The robot cell is lifted by eyes at its four corners. This piece closes the top of each corner post and holds the eye.

- Post: square tube, 100 across, 6 mm wall, outer corners of radius 10. The piece is welded on top and must not stand out past the tube, because beams are welded against the same faces.
- Eye: DIN 580, M30, shank 45 long, on the post's centre line. Its collar needs a flat seat 65 across.
- The inside of the tube is free below the piece.
- Load: the cell weighs about 700 kg. With a sling of four legs, two may carry it all, so 3.4 kN upright at each. The legs lean in to the hook, by 45° at most, which makes the pull on an eye up to 4.9 kN.
- Needed: 600 a year, painted with the frame.

The eye's thread sets the thickness. I want about one diameter of engagement in mild steel, and 31.75 mm plate gives that for M30 without a welded-on nut. The 45 mm shank passes through and ends in the hollow post. Even at 4.9 kN aslant the plate itself is hardly loaded.

S235 welds readily to the tube. The outline is the tube's own, 100 × 100 with corners of 10, so the cap ends flush and the beams lie flat against post and cap together. Plate this thick is plasma-cut, then tumbled to take off the burr. The M30 thread goes right through and is tapped in a jig on the centre. Powder coating follows after welding.

CAD program (FreeCAD, mm):

```python
"""Post cap."""

import FreeCAD as App
import Part
from FreeCAD import Vector

TUBE, TUBE_CORNER = 100, 10
CAP_T = 31.75

cap = Part.makeBox(TUBE, TUBE, CAP_T, Vector(-TUBE / 2, -TUBE / 2, 0))
corners = [e for e in cap.Edges if e.BoundBox.ZLength > CAP_T / 2]
cap = cap.makeFillet(TUBE_CORNER, corners)

hole = Part.makeCylinder(30 / 2, CAP_T + 2, Vector(0, 0, -1))  # DIN 580 M30
cap = cap.cut(hole)

result = cap
Part.show(result)
```
